If a motor overruns in a wafer load port, a moving plate runs into a urethane buffer. Design the post that carries the buffer. The same post serves the pod's slide and the door's lift.

Heights are from the face of the plate that the post stands on.

- Seat: aluminium plate, 10 mm thick at the thinnest, with a thread M12 × 1 right through. Nothing may stand out behind.
- Buffer: a urethane tube, 24 outside, 17.6 bore, 40 long, standing on the plate. It must not creep off.
- Blow: 2 kN sideways, spread between heights 28 and 40 at the worst place.
- Free height: 54 mm, up to a cable that crosses over one of the posts.
- The post is tightened from its free end, with the buffer already on.
- Clean room, wiped with alcohol; no plating that could flake.
- 1,600 a year.

The blow acts at a mean height of 34, so the root sees 2,000 N × 34 mm = 68 N·m. A solid core 18 across has a modulus of 573 mm³, which gives 119 MPa. Stainless 303 bears that, turns well and needs no plating.

The thread alone shouldn't take this bending. The core therefore ends in a flat shoulder that is pulled down on the plate. About its edge, 9 mm from the axis, the moment asks for 7.6 kN of preload, or 86 MPa in the 10.6 relief groove behind the shoulder, merely to keep the post from tipping. To keep the shoulder, a ring 18 by 12, shut all round would take 21 kN, or 237 MPa, which is about where annealed 303 yields. The post is therefore tightened to 12 kN, or 136 MPa, with about 29 N·m. A full blow still lifts one side of the shoulder and bends the thread a little, so the post is checked for tightness after an overrun. The threaded end is 10 long, so it ends flush in the thinnest plate.

The 18 core stretches the tube's 17.6 bore and grips it. A hexagonal head, 22 across flats and 5 high, keeps the tube on and takes the spanner; the tube goes on from the foot. The whole post is 46 high over its seat. Turned from hexagon bar, it gets its head without milling.

The core is 41 high, 1 mm more than the tube, to give the head room over the plate that strikes the buffer. The plate reaches up to height 40, and on a core as long as the tube the head would begin there. Its corners, 25.4 across, stand more than half a millimetre outside the buffer, so a plate that sat a little high would hit steel before urethane. The tube can creep up by that 1 mm at most, and still covers heights 28 to 40.

The model, in OpenSCAD:

```openscad
// Stop post. Solid, and screwed down on its shoulder by M12 x 1, for a blow of 2 kN; its head keeps the sleeve on.

$fn = 96;
eps = 0.01;

RELIEF_W = 1.5;
STOP_CORE = 18;
STOP_H = 41;  // 1 more than the sleeve, so that the head clears the plate that strikes it
STOP_HEAD = [22, 5];
STOP_THREAD = 12;
STOP_THREAD_L = 10;
STOP_NECK = 10.6;

module hexagon(flats, z, height) {
    translate([0, 0, z])
        cylinder(r = flats / 2 / cos(30), h = height, $fn = 6);
}

// [diameter, z] round the z axis
module turned(points) {
    rotate_extrude()
        polygon([for (p = points) [p[0] / 2, p[1]]]);
}

tip = -STOP_THREAD_L;

union() {
    // the core runs eps into the head
    turned([[0, tip], [STOP_NECK, tip], [STOP_THREAD, tip + 0.7], [STOP_THREAD, -RELIEF_W], [STOP_NECK, -RELIEF_W], [STOP_NECK, 0],
            [STOP_CORE, 0], [STOP_CORE, STOP_H + eps], [0, STOP_H + eps]]);
    hexagon(STOP_HEAD[0], STOP_H, STOP_HEAD[1]);
}
```
